Frame for a hand-cranked music box, 500,000 a year. Underside z=0, front edge y=0, all in mm.

Drum axis: x=0, z=11.8, along y. In front, an M5×0.5 bearing screw, 5.3 long, ends at y=5.06. Behind, a fixed 2 mm pin spans y=24 to 36, and a 4 mm hub ends at y=33.43. The drum sweeps 17 diameter.

Crank axis: y=31.2, z=17.8, along x, 2.8 diameter, laid in from above. Its tip, x=−17.5, pushes outward with 38 N; a 4.6 collar spans x=−16.83 to −13.03. Retaining plates (9.5×3.5×0.7, two 1.7 holes 6 apart) cover the bearings at x=±11.1 against 15 N lift.

Comb: seat z=13.5, y=7.2 to 23.2; M3×8 screws at (−23.3, 10.8) and (−26, 19.7). Its teeth swing free beyond a line from (−18.6, 7.5) to (−24.2, 22.8). Their undersides are ground clear of the seat, starting at or just behind that line.

M3 screws hold the frame from below. Room 50×42×24. Indoors; gold look.

So many bearings in fixed relation, at this volume, call for one zinc die casting, drilled, tapped, tumbled and plated gold. It leaves the die in one straight pull, with 1° draft on its walls, so the crank slots, front cradle and rear pin seat all open upward. The sides of these openings and of the studs are parallel, but at most 2.9 mm deep, short enough for zinc to release.

The slots are 2.9 mm wide for the 2.8 mm shaft. Cast 1.5 mm studs pass through the plates and are spread over them. The cradle's ears and the rear lugs are staked over screw and pin.

The crank's 38 N acts 13 mm above the 4.7 mm frame, so the thrust post has a rib, whose face stands 0.1 mm from the tip. The drum reaches down to z=3.3, below the frame's top, so there is a window under it.

The comb's pedestal would be a thick lump. Coring from below leaves 6 mm of metal at the screws, enough thread for M3. The crank posts are cored too. Three tapped M3 holes take the board's screws.

The model, in CadQuery:

```python
"""Base. Die casting, drawn tapped and staked. The studs, the cradle's ears and the rear lugs are staked in assembly.
For the shape that leaves the die, set tapped and staked to False."""

import cadquery as cq
from math import atan2, cos, degrees, radians, tan

DRUM_Z, CRANK_Y = 11.8, 31.2
DRAFT, FOOT, EDGE_R = 1, 0.5, 0.3
LEFT, RIGHT, REAR, FRAME_H, CORNER_R = -29.8, 13.2, 35.2, 4.7, 3.5
RAIL_X, RAIL_Y, LEDGE_X, LEDGE_H = 10.7, 3.7, 8.6, 2.5
BAY_X, BAY_REAR = -16.6, 33  # window beside the inner post
M3, M3_SINK = 3, 3.4  # ISO metric coarse
MOUNT_HOLES = [(-23.6, 3), (12.1, 17.2), (-24.4, 31.4)]
PLAIN_HOLES, PLAIN_D = [(-17.9, 3.9), (11.2, 24.2)], 2.2
MOUNT_BOSS_D, PLAIN_BOSS_D = 6.4, 3.8
SEAT_Z, SEAT_FRONT, SEAT_REAR, SEAT_LEFT = 13.5, 7.1, 23.4, -27.1
SEAT_SLAB, POCKET_W, CORE_D, CORE_H = 6, 4.4, 3.4, 11.5  # pedestal cored from below
WALL_H, WALL_T, WALL_X, WALL_SLANT = 9.4, 2.6, -11.8, 26
CRADLE_LEFT, CRADLE_RIGHT, CRADLE_H, CRADLE_MOUTH = -4.9, 6.3, 13.3, 4
EAR_X, SHOULDER_Z, STAKE_X, STAKE_W, STAKE_Z = 3.6, 12.2, 4.7, 1.1, 11.4
BACK_Y, BACK_H = 33.3, 10.7
LUGS_W, LUG_H, LUG_MOUTH = 5.4, 13.1, 1.4  # staked tight over the rear pivot pin
POST_X, POST_W, SLOT_W = 11.1, 4.2, 2.9
POST_CORE_W, POST_CORE_H = 1.8, 7  # posts cored from below
STUD_PITCH, STUD_D, STUD_HEAD_D, STUD_HEAD_H = 6, 1.5, 2.2, 0.4
STOP_X, STOP_W, STOP_L, STOP_H, RIB_W, RIB_X = -20, 2.6, 7.6, 19.9, 3.2, -17.6
STRAP_T = 0.7
MODULE = 0.3
WORM_D = 3.6
ADDENDUM = MODULE
WHEEL_TEETH = 30
CRANK_Z = DRUM_Z + MODULE * WHEEL_TEETH / 2 + WORM_D / 2 - ADDENDUM
POST_H = CRANK_Z + SLOT_W / 2
PLAY = 0.05
AXLE_D = 2
PIVOT_D = 5
PIVOT_PITCH = 0.5
PIVOT_CORE = PIVOT_D - PIVOT_PITCH
COMB_Y = 7.2
TOOTH_PITCH, SLIT, SLIT_X, LENGTH_STEP = 0.9, 0.25, -18.6, 0.33
SCREWS = [(-23.3, 10.8), (-26, 19.7)]
TUNE = [(29, [13]), (27, [18.5]), (24, [9, 21]), (27, [18]), (26, [14, 19]), (22, [3, 15, 22]),
        (22, [10, 20]), (21, [4, 16]), (19, [1, 7, 17]), (17, [0, 2, 6, 8, 12]), (15, [5, 16]),
        (17, [0.5, 6.5, 12.5]), (14, [2, 11, 14, 22]), (12, [4, 8]), (10, [1, 10, 13, 19, 22]), (9, [7, 21]),
        (7, [16]), (5, [4, 20, 22])]
TEETH = range(len(TUNE))
TOOTH_Y = [COMB_Y + (TOOTH_PITCH - SLIT) / 2 + i * TOOTH_PITCH for i in TEETH]
STUDS = [(x, CRANK_Y + y / 2) for x in (-POST_X, POST_X) for y in (-STUD_PITCH, STUD_PITCH)]
BACK_REAR = CRANK_Y + (STUD_PITCH + POST_W) / 2
SLOPE = tan(radians(DRAFT))


def rounded(*corners):
    """A polygon from corners (x, y) or (x, y, radius)."""
    outline = cq.Wire.makePolygon([cq.Vector(*corner[:2]) for corner in corners], close=True)
    for x, y, radius in [corner for corner in corners if len(corner) == 3]:
        nearest = min(outline.Vertices(), key=lambda v: (v.Center() - cq.Vector(x, y)).Length)
        outline = outline.fillet2D(radius, [nearest])
    return cq.Workplane(obj=outline).toPending()


def drafted(outline, height, angle=DRAFT):
    """A block of that outline on z = 0, narrowing upward."""
    return outline.extrude(height, taper=angle)


def slit_x(y):
    """The slanted line beyond which the comb's teeth swing free."""
    return SLIT_X - LENGTH_STEP * (y - TOOTH_Y[0]) / TOOTH_PITCH


tapped = True
staked = True

lean, wall_y, post_y = tan(radians(WALL_SLANT)), SEAT_FRONT + WALL_T, CRANK_Y - STUD_PITCH / 2
wall_x, bay_y = WALL_X + WALL_T / cos(radians(WALL_SLANT)), SEAT_REAR + 2
front, rear = map(cq.Vector, SCREWS)
frame = rounded((LEFT, 0, CORNER_R), (RIGHT, 0, CORNER_R), (RIGHT, CRANK_Y), (POST_X, CRANK_Y), (POST_X, REAR), (LEFT, REAR, CORNER_R))
window = rounded((RAIL_X, RAIL_Y - 0.2, 2), (RAIL_X, BACK_Y + 0.2), (-POST_X, BACK_Y + 0.2), (-POST_X, BAY_REAR), (BAY_X, BAY_REAR, 1),
                 (BAY_X, bay_y, 1), (slit_x(bay_y), bay_y, 1), (slit_x(wall_y - 1), wall_y - 1),
                 (wall_x - 1 - wall_y * lean, wall_y - 1, 2), (wall_x - 1 - RAIL_Y * lean, RAIL_Y - 0.2))
ledge = rounded((LEDGE_X, 1), (RAIL_X + 1, 1), (RAIL_X + 1, CRANK_Y), (POST_X, CRANK_Y), (LEDGE_X, post_y - 2))
wall = rounded((front.x, SEAT_FRONT), (WALL_X - SEAT_FRONT * lean, SEAT_FRONT, 2), (WALL_X, 0, 4), (0, 0), (0, RAIL_Y),
               (wall_x - RAIL_Y * lean, RAIL_Y, 1.5), (wall_x - wall_y * lean, wall_y, 3.5), (front.x, wall_y))
cradle = rounded((CRADLE_LEFT, 0), (CRADLE_RIGHT, 0, 0.8), (CRADLE_RIGHT, RAIL_Y, 0.8), (CRADLE_LEFT, RAIL_Y))
pedestal = rounded(*[(slit_x(y) + 0.5, y) for y in (SEAT_FRONT, SEAT_REAR)],
                   (LEFT, SEAT_REAR, 1), (LEFT, SEAT_REAR - 6, 3), (SEAT_LEFT, SEAT_FRONT, 0.8))

# frame, and what stands on it
base = (
    drafted(frame, FRAME_H)
    .faces(">Z").edges()
    .filter(lambda e: e.Center().y < post_y or e.Center().x < 0)
    .fillet(EDGE_R)
    .cut(drafted(window, FRAME_H, -DRAFT))
)
for outline, height in (ledge, LEDGE_H), (wall, WALL_H), (cradle, CRADLE_H + 1), (pedestal, SEAT_Z):
    base = base.union(drafted(outline, height))
# rear wall and its lugs
for width, height in (2 * POST_X, BACK_H), (LUGS_W, LUG_H):
    base = base.union(drafted(
        rounded((-width / 2, BACK_Y), (width / 2, BACK_Y), (width / 2, BACK_REAR), (-width / 2, BACK_REAR)), height))
# slotted crank posts, and the ribbed post that takes the crank's thrust
for x, width, length, height in [
    (-POST_X, POST_W, STUD_PITCH + POST_W, POST_H), (POST_X, POST_W, STUD_PITCH + POST_W, POST_H),
    (STOP_X, STOP_W, STOP_L, STOP_H), (RIB_X + CRANK_Z * SLOPE - STOP_W / 2, STOP_W, RIB_W, STOP_H),
]:
    plan = cq.Sketch().rect(width, length).vertices().fillet(width / 2 - 0.1)
    base = base.union(drafted(cq.Workplane(origin=(x, CRANK_Y, 0)).placeSketch(plan), height))
base = base.newObject(base.faces("<Z").val().outerWire().Edges()).fillet(FOOT)
base = base.cut(
    cq.Workplane(origin=(0, CRANK_Y, POST_H - SLOT_W))
    .box(2 * POST_X + POST_W, SLOT_W, SLOT_W, centered=(True, True, False))
)
# bosses on the right rail
for centre, r in (MOUNT_HOLES[1], MOUNT_BOSS_D / 2), (PLAIN_HOLES[1], PLAIN_BOSS_D / 2):
    boss = cq.Solid.makeCone(r, r - FRAME_H * SLOPE, FRAME_H, cq.Vector(*centre))
    base = base.union(cq.Workplane(obj=boss).faces("<Z").edges().fillet(FOOT))
# studs: the head's metal stands above the retaining plate until it is spread
base = base.union(
    cq.Workplane(origin=(0, 0, POST_H)).pushPoints(STUDS).circle(STUD_D / 2)
    .extrude(STRAP_T + STUD_HEAD_H * (1 if staked else (STUD_HEAD_D / STUD_D) ** 2))
)
if staked:
    base = base.union(
        cq.Workplane(origin=(0, 0, POST_H + STRAP_T)).pushPoints(STUDS).circle(STUD_HEAD_D / 2)
        .extrude(STUD_HEAD_H)
        .faces(">Z").edges().fillet(STUD_HEAD_H / 2)
    )
# front cradle, tapped M5 x 0.5, with sloping shoulders and a notch for the staking tool
pivot = cq.Workplane("XZ", origin=(0, 0, DRUM_Z))
shoulders = rounded((CRADLE_LEFT, SHOULDER_Z - 0.3), (-EAR_X, CRADLE_H, 1.2), (STAKE_X - STAKE_W / 2 - 0.2, CRADLE_H, 0.9),
                    (STAKE_X - STAKE_W / 2, STAKE_Z, 0.5), (STAKE_X + STAKE_W / 2, STAKE_Z, 0.5),
                    (STAKE_X + STAKE_W / 2 + 0.1, SHOULDER_Z + 0.5, 0.4), (CRADLE_RIGHT, SHOULDER_Z + 0.2),
                    (CRADLE_RIGHT, POST_H), (CRADLE_LEFT, POST_H))
base = (
    base
    .cut(pivot.circle((PIVOT_D if tapped else PIVOT_CORE) / 2).extrude(-RAIL_Y))
    .cut(pivot.rect(CRADLE_MOUTH if staked else PIVOT_CORE, PIVOT_D, centered=(True, False)).extrude(-RAIL_Y))
    .cut(shoulders.extrude(-RAIL_Y).rotate((0, 0, 0), (1, 0, 0), 90))
)
# seat of the rear pivot pin, between two lugs
pin = cq.Workplane("XZ", origin=(0, BACK_Y, DRUM_Z))
base = (
    base
    .cut(pin.circle(AXLE_D / 2 if staked else (AXLE_D + PLAY) / 2).extrude(BACK_Y - BACK_REAR))
    .cut(pin.rect(LUG_MOUTH if staked else AXLE_D + PLAY, PIVOT_D, centered=(True, False)).extrude(BACK_Y - BACK_REAR))
)
# coring under the posts and the pedestal
for one, other, width, depth in [(*STUDS[:2], POST_CORE_W, POST_CORE_H), (*STUDS[2:], POST_CORE_W, POST_CORE_H),
                                 (front, rear, POCKET_W, SEAT_Z - SEAT_SLAB)]:
    one, other = cq.Vector(one), cq.Vector(other)
    span = other - one
    plan = cq.Workplane(origin=(one + other) * 0.5).slot2D(span.Length + width, width, degrees(atan2(span.y, span.x)))
    base = base.cut(drafted(plan, depth, 2 * DRAFT).faces(">Z").edges().fillet(0.4))
base = base.cut(cq.Workplane(obj=cq.Solid.makeCone(
    CORE_D / 2, CORE_D / 2 - 2 * SLOPE * CORE_H, CORE_H, (front + rear) * 0.5)))
# cored locating holes, tapped holes
for centre in PLAIN_HOLES:
    base = base.cut(cq.Workplane(obj=cq.Solid.makeCone(
        PLAIN_D / 2 - 2 * SLOPE * FRAME_H, PLAIN_D / 2, FRAME_H, cq.Vector(*centre))))
if tapped:
    for points, z in (MOUNT_HOLES, FRAME_H), (SCREWS, SEAT_Z):
        base = base.copyWorkplane(cq.Workplane(origin=(0, 0, z))).pushPoints(points).cskHole(M3, M3_SINK, 90)

result = base
```
